- Closes the driven end of a cleaning roller and takes its torque from a gearbox.
- Datum: the tube's end face, z = 0, outward positive.
- Roller tube: ABS, 19.05 mm outside, 15.05 mm bore. A rubber sleeve round it is 23 mm across.
- Drive: a cross of four lugs on the gearbox, 9.8 mm across and 3 mm wide, from z 1.7 to its tip at z -4.5. Its flanks are straight down to z -1.0 and taper by 9° from there.
- To remove the roller, the owner lowers its far end and tilts it off the cross.
- A 2 mm felt ring is glued on the plug's outer face; the gearbox begins at z 3.8.
- Torque 0.055 N m rated, 0.15 N m in a jam, at 1,000 rpm.
- Hair and dust.
- 200,000 a year.

ABS suits because the plug is glued into an ABS tube, and moulding forms the cross-shaped socket in one shot.

A 1.5 mm flange covers the ends of tube and sleeve and carries the felt. Behind it a 14.99 mm spigot enters the tube by 8 mm, with 0.03 mm a side for glue.

The socket is 0.2 mm larger than the cross all round, so the roller can tilt off. It is 6.5 mm deep, which leaves 0.5 mm beyond the cross's tip. About 2.5 mm of the straight flanks is engaged. In a jam each lug carries 150 / (4 × 3.2) = 12 N on some 8 mm², or 1.5 MPa.

The core round the socket is solid to the spigot's outside, so at least 2.4 mm of wall stands outside the lugs' tips. The socket's floor is 1.6 mm thick and keeps dust out of the tube.

The model, in CadQuery:

```python
"""Drive plug."""

from math import radians, tan
import cadquery as cq

DRAFT = 0.7
SLEEVE_R = 11.5
TUBE_R = 9.525
CROSS_R = 4.9
CROSS_W = 3


def turned(points):
    """A solid of revolution about Z from (radius, z) points."""
    return cq.Workplane("XZ").polyline(points).close().revolve(360, (0, 0), (0, 1))


def cross(g, z0, z1, draft):
    """The cross at z0, drawn in by the draft on its way down to z1."""
    r, w = CROSS_R + g, CROSS_W / 2 + g
    depth = z0 - z1
    top = cq.Plane(origin=(0, 0, z0), xDir=(1, 0, 0), normal=(0, 0, -1))
    bar_x = cq.Workplane(top).rect(2 * r + 2, 2 * w).extrude(depth, taper=draft)
    bar_y = cq.Workplane(top).rect(2 * w, 2 * r + 2).extrude(depth, taper=draft)
    disc = turned([(0, z0), (r, z0), (r - depth * tan(radians(draft)), z1), (0, z1)])
    return bar_x.union(bar_y).intersect(disc)


slope = tan(radians(DRAFT))
outer_r, inner_r = TUBE_R - 2.03, TUBE_R - 3.7

plug = turned(
    [
        (0, 1.5),
        (SLEEVE_R - 1.5 * slope, 1.5),
        (SLEEVE_R, 0),
        (outer_r, 0),
        (outer_r - 8 * slope, -8),
        (inner_r + 8 * slope, -8),
        (inner_r + 6.6 * slope, -6.6),
        (0, -6.6),
    ]
)

result = plug.cut(cross(0.2, 1.5, -5, 0.55))
```
